- Links the plastic socket of a leg prosthesis to the knee's pyramid, and lets a fitter tilt the socket 7° every way and lock it.
- Datum: centre of the pyramid's dome, z up; mm.
- Pyramid: dome radius 28, top at z 38.5 and 16.5 across, flanks 14°, narrower below. Four M8 set screws bear on the flanks at z 34, square to them.
- Socket: flat floor facing down at z 45.5, 60 across.
- Four bosses, 9 across with M6 threads, stand on a 36 square and project 1.2 below that floor. The screws come from below, each on a spring washer 14 across, and pull 2.3 kN.
- The floor creeps, so the bosses must never bottom.
- Loads: 1000 N and 60 N m.
- Sweat, -10 to 50 °C.
- 400 a year.

Set screws bearing on steel flanks need strong threads in a short wall, so I use 42CrMo4, nickel plated against sweat. Most of it is round: cup and cone are turned, then the flange is milled to 54 mm square.

The cup repeats the 28 mm dome radius out to 36 mm diameter, so the piece rocks on the dome. The cone outside leans at the flanks' 14°. Each set screw therefore enters square to the surface and has about 7.8 mm of thread.

The flange is 4.5 mm thick. At 60 N m the clamp force on the floor at each of the two screws on the pulled side drops by about 830 N from 2.3 kN, so the joint stays closed. Seats 9.2 mm wide and 2 mm deep take the bosses with 0.8 mm to spare at their ends, so the screws can be tightened again as the floor creeps. Below, 14.3 mm pockets cut into the cone for the spring washers and leave 3 mm to the central bore.

The part in build123d (millimetres):

```python
"""Socket adapter."""

import math
from build123d import *

CLEARANCE = {4: 4.5, 5: 5.5, 6: 6.6, 10: 11}  # holes for metric screws
HOLE_SQUARE = 36  # four-hole prosthetic adapter, M6
BOSS_HOLE = 9.2
BOSS_SEAT = 2
ADAPTER_W, ADAPTER_D, ADAPTER_T, SCREW_POCKET = 54, 69, 4.5, 14.3
DOME_R = 28
PYRAMID_TOP = 38.5
PYRAMID_W = 16.5
FLANK = 14
CUP_R, RECEIVER_BORE, RECEIVER_D, RECEIVER_CONE, RECEIVER_TOP = 18, 30.5, 49, 37, 41  # standard pyramid receiver
SET_SCREW_Z = 34
RECEIVER_END = math.sqrt(DOME_R ** 2 - CUP_R ** 2)
QUARTERS = (0, 90, 180, 270)
SQUARE = [(a * HOLE_SQUARE / 2, b * HOLE_SQUARE / 2) for a, b in ((1, 1), (-1, 1), (-1, -1), (1, -1))]
Z = Vector(0, 0, 1)


def tan(degrees):
    return math.tan(math.radians(degrees))


def half_section(points):
    """Half of a round piece's section, (radius, z); a third number is the radius of an arc that ends at that point."""
    edges = []
    for a, b in zip(points, points[1:] + points[:1]):
        p, q = Vector(a[0], 0, a[1]), Vector(b[0], 0, b[1])
        edges.append(Edge.make_three_point_arc(p, (p + q).normalized() * b[2], q) if len(b) > 2 else Edge.make_line(p, q))
    return Face(Wire(edges))


def hole(at, along, *steps, lead=0.0):
    """The room of a stepped hole that starts at a point: (diameter, depth) for each step, and a lead-in at the mouth."""
    points, start = [(0, 0), (steps[0][0] / 2 + lead, 0)], lead
    for d, depth in steps:
        points += [(d / 2, start)] * bool(start) + [(d / 2, depth)]
        start = depth
    return Plane(at, z_dir=along) * Solid.revolve(half_section(points + [(0, start)]), 360, Axis.Z)


def dome_z(r):
    return math.sqrt(DOME_R ** 2 - r ** 2)


def receiver_section(bore, d):
    """Cup and cone of a receiver, from its bore round to its widest place."""
    end_r = d / 2 - (RECEIVER_CONE - RECEIVER_END) * tan(FLANK)
    return [(bore / 2, dome_z(bore / 2)), (CUP_R, RECEIVER_END, DOME_R), (end_r, RECEIVER_END), (d / 2, RECEIVER_CONE)]


def set_screw_plane(quarter):
    """Where a set screw's tip meets the flank of an upright pyramid; z points out along the screw."""
    r = PYRAMID_W / 2 - (PYRAMID_TOP - SET_SCREW_Z) * tan(FLANK)
    return Plane(Rot(0, 0, quarter) * Pos(r, 0, SET_SCREW_Z) * Rot(0, 90 + FLANK, 0))


def set_screw_holes():
    return [hole(set_screw_plane(q).offset(3).origin, set_screw_plane(q).z_dir, (8, 16)) for q in QUARTERS]


def adapter_section():
    top = RECEIVER_TOP + ADAPTER_T
    return receiver_section(RECEIVER_BORE, RECEIVER_D) + [(RECEIVER_D / 2, RECEIVER_TOP), (ADAPTER_D / 2, RECEIVER_TOP), (ADAPTER_D / 2, top),
                                                          (RECEIVER_BORE / 2, top)]


with BuildPart() as adapter:
    revolve(half_section(adapter_section()), Axis.Z)
    Box(ADAPTER_W, ADAPTER_W, 100, mode=Mode.INTERSECT)
    add([hole((x, y, 0), Z, (SCREW_POCKET, RECEIVER_TOP), (CLEARANCE[6], 50)) for x, y in SQUARE], mode=Mode.SUBTRACT)
    add([hole((x, y, RECEIVER_TOP + ADAPTER_T), -Z, (BOSS_HOLE, BOSS_SEAT)) for x, y in SQUARE], mode=Mode.SUBTRACT)
    add(set_screw_holes(), mode=Mode.SUBTRACT)

result = adapter.part
```
